Fine trim for a small underwater vehicle: a weight that one person adds or removes at the water's edge until the vehicle floats level.

- Between 130 and 170 g.
- Held by one M6 x 20 screw through a flat 10 mm plate, with a 1.6 mm washer under its head.
- The closest seats are 45 mm apart.
- At one seat the edge of an opening in the plate lies 23 mm from the screw, and the weight may not reach over it.
- Permanently wet, in lakes and in the sea.
- Four a year.

With only one screw the weight can turn while it is tightened. A round one sits the same way at any angle, so I make it a disc.

At 35 mm across it stays 5.5 mm short of the opening and leaves 10 mm between the closest neighbours. A 20 mm length of 316 bar then weighs 150 g.

The screw has 8.4 mm left after plate and washer. A central M6 hole tapped 11 mm deep takes that with thread to spare, and the thickness leaves it blind.

The disc is sawn from round bar, drilled, tapped and tumbled. It is painted, with the thread masked. If the paint chips, the stainless steel under it doesn't rust in a lake. In the sea 316 can pit where water stands still: under loose paint, against the plate and in the thread. So the weight is rinsed with fresh water after a day in the sea, and screw and thread are looked at whenever it comes off.

CAD program (CadQuery, mm):

```python
"""Trim weight."""

import cadquery as cq

BALLAST_T = 20
BALLAST_TAP_L = 11
BALLAST_DRILL_L = 14
TRIM_WEIGHT_D = 35  # 150 g in stainless steel 316


def turned(profile):
    """The turned piece of a half section (radius, z)."""
    return cq.Workplane("XZ").polyline(profile).close().revolve(360, (0, 0, 0), (0, 1, 0))


def drilled(d, depth):
    """The half section of a blind hole that ends in the drill's point, entering at z = 0 toward -z."""
    return [(0, 0), (d / 2, 0), (d / 2, -depth), (0, -depth - 0.3 * d)]


def tapped_hole(d, pitch, tap_l, drill_l):
    thread = cq.Workplane("XY").circle(d / 2).extrude(-tap_l)
    return turned(drilled(d - pitch, drill_l)).union(thread)


hole = tapped_hole(6, 1, BALLAST_TAP_L, BALLAST_DRILL_L)
weight = cq.Workplane("XY").circle(TRIM_WEIGHT_D / 2).extrude(-BALLAST_T).cut(hole)

result = weight
```
